- Winding shaft of a clockwork toy motor: the key turns it, it stores the turns in a spring and drives a wheel through a click.
- Datum: midway between two bearing plates, x toward the key. Plates are 0.5 thick, inner faces at ±6; bores 3.7 at −x, 3.3 at +x.
- Spring: strip 8 wide, 0.2 thick, from x = −5.85, ending in a straight leg 4.3 long.
- Main wheel: bore 4.5, x = 2.55 to 3.55, loose on the shaft.
- Click: 0.3 thick against that wheel, square hole 3.35, must turn with the shaft.
- Collar: bore 3.25, pressed on against the click, x = 3.85 to 5.85; a recess 4.5 wide and 0.7 deep on the click's side takes the end of the click's square.
- Key: socket for a 2.5 square, 7.5 deep; shaft ends at x = 19.
- Torque: 52 N mm from the spring, 340 N mm from a hand, either way.
- Yearly need: 10,000.

Most of this shaft is steps in diameter, which suits cold heading from C10C wire and wastes little. The thickest part, a 5.2 mm drum, lies under the spring and ends at x = 2.4, so its face stops the main wheel with 0.15 mm of end play. A 4.4 mm seat carries the wheel, then a 3.3 mm square 1 mm long turns the click, and a 3.3 mm knurl holds the collar.

The spring's leg goes right through the drum in a 0.8 mm slit. I saw it from the pivot end, so the leg slides in along the axis and the bearing plate then shuts it in. No hook can cam out.

The key's square runs from x = 10 to 19. At 340 N mm it sees about 340/(0.208 × 2.5³) = 105 MPa, which soft steel carries. The end is coned from 3.2 to 1.2 mm so the key finds it unseen.

CAD program (CadQuery, mm):

```python
"""Arbor, drawn along Z: z here is the brief's x, from the same datum.
With a square for the click, and the square of 2.5 that a toy key fits.
The spring's end slides into the slit drum from the pivot, and the frame shuts it in."""

import cadquery as cq

PLATE_X = 6
END_PLAY = 0.15
HOLE_PLAY = 0.1
MAIN_T = 1
PIVOT_L = 1.5
PIVOT_POINT = 0.35
ARBOR_D, KEY_SQUARE, KEY_SQUARE_FROM, ARBOR_END, ARBOR_POINT = 3.2, 2.5, 10, 19, 1  # mates with the 2.5 square of a clockwork toy key
ARBOR_PIVOT_D, DRUM_D, DRUM_END, HOOK_SLOT_W = 3.6, 5.2, 2.4, 0.8
MAIN_SEAT_D, CLICK_SQUARE, CLICK_SQUARE_L, ARBOR_KNURL_D = 4.4, 3.3, 1, 3.3
SPRING_W = 8
SPRING_X = -5.85
MAIN_X = DRUM_END + END_PLAY
CLICK_X = MAIN_X + MAIN_T

SHOULDER_X = PLATE_X - END_PLAY  # where a shaft's shoulder runs against a plate
PIVOT_END = SHOULDER_X + PIVOT_L
CLICK_SQUARE_END = CLICK_X + CLICK_SQUARE_L
HOOK_SLOT_END = SPRING_X + SPRING_W + HOLE_PLAY


def arbor_blank():
    """From -Z: pivot, drum of the spring, seat of main wheel and click, knurl for the collar, and journal, pointed for the key."""
    profile = [
        (0, -PIVOT_END),
        (ARBOR_PIVOT_D / 2 - PIVOT_POINT, -PIVOT_END),
        (ARBOR_PIVOT_D / 2, -PIVOT_END + PIVOT_POINT),
        (ARBOR_PIVOT_D / 2, -SHOULDER_X),
        (DRUM_D / 2, -SHOULDER_X),
        (DRUM_D / 2, DRUM_END),
        (MAIN_SEAT_D / 2, DRUM_END),
        (MAIN_SEAT_D / 2, CLICK_SQUARE_END),
        (ARBOR_KNURL_D / 2, CLICK_SQUARE_END),
        (ARBOR_KNURL_D / 2, SHOULDER_X),
        (ARBOR_D / 2, SHOULDER_X),
        (ARBOR_D / 2, ARBOR_END - ARBOR_POINT),
        (ARBOR_D / 2 - ARBOR_POINT, ARBOR_END),
        (0, ARBOR_END),
    ]
    return cq.Workplane("XZ").polyline(profile).close().revolve(360, (0, 0), (0, 1))


arbor = arbor_blank()
for square, start, end in ((CLICK_SQUARE, CLICK_X, CLICK_SQUARE_END), (KEY_SQUARE, KEY_SQUARE_FROM, ARBOR_END)):
    arbor = arbor.cut(
        cq.Workplane("XY", origin=(0, 0, start)).circle(DRUM_D).rect(square, square).extrude(end - start)
    )

hook_slot = cq.Workplane("XY", origin=(0, 0, HOOK_SLOT_END - SPRING_W)).box(2 * DRUM_D, HOOK_SLOT_W, 2 * SPRING_W)
result = arbor.cut(hook_slot)
```
